Please close the opening over the moving hook in the face of an air gripper, so that chips and dust stay out. The aluminium body has a recess for the lid: 44.6 mm square, corners of 4.8 mm, 1.2 mm deep, with M3 threads on a 35 mm square. A channel 22.2 mm wide runs through below it. Taking the recess's floor as datum, hook and jaws pass 0.5 mm below it. Fingers may pass over the lid at a height of 2.2 mm, so nothing may reach that high. The jaws' raised parts come to 24 mm from the centre. There is no load beyond a knock from a workpiece. Cells are dry and indoors, and the lid comes off for regreasing. We build 1,500 grippers a year, one lid each.

A flat lid is enough, since it only spans a 22.2 mm channel. It is laser cut from 2 mm stainless 304, which needs no tool and no coating, and the holes are then countersunk in a jig.

At 2 mm it stays 0.2 mm under the passing fingers. The thickness also lets a countersunk M3 head sink flush: the 90° sink from 6.72 to 3.4 mm is 1.66 mm deep and leaves a small land below. Raised heads would hit the fingers.

The outline is 44 mm square with 4.5 mm corners. That leaves 0.3 mm a side in the recess, and 2 mm to the jaws' raised parts when they close. The upper edge is rounded by 0.25 mm, because it stands 0.8 mm proud of the body and hands pass over it.

The model, in CadQuery:

```python
"""Cover plate."""

import cadquery as cq

SIDES = (-1, 1)
PLATE = (44, 44, 4.5)
PLATE_THICKNESS = 2
PLATE_EDGE = 0.25
PLATE_PITCH = 35
PLATE_SCREWS = [(x * PLATE_PITCH / 2, y * PLATE_PITCH / 2) for x in SIDES for y in SIDES]
PLATE_HOLE, PLATE_SINK = 3.4, 6.72  # for ISO 10642 M3

width, depth, corner = PLATE

result = (
    cq.Workplane("XY")
    .rect(width, depth)
    .extrude(PLATE_THICKNESS)
    .edges("|Z")
    .fillet(corner)
    .faces(">Z")
    .edges()
    .fillet(PLATE_EDGE)
    .faces(">Z")
    .workplane(origin=(0, 0, PLATE_THICKNESS))
    .pushPoints(PLATE_SCREWS)
    .cskHole(PLATE_HOLE, PLATE_SINK, 90)
)
```
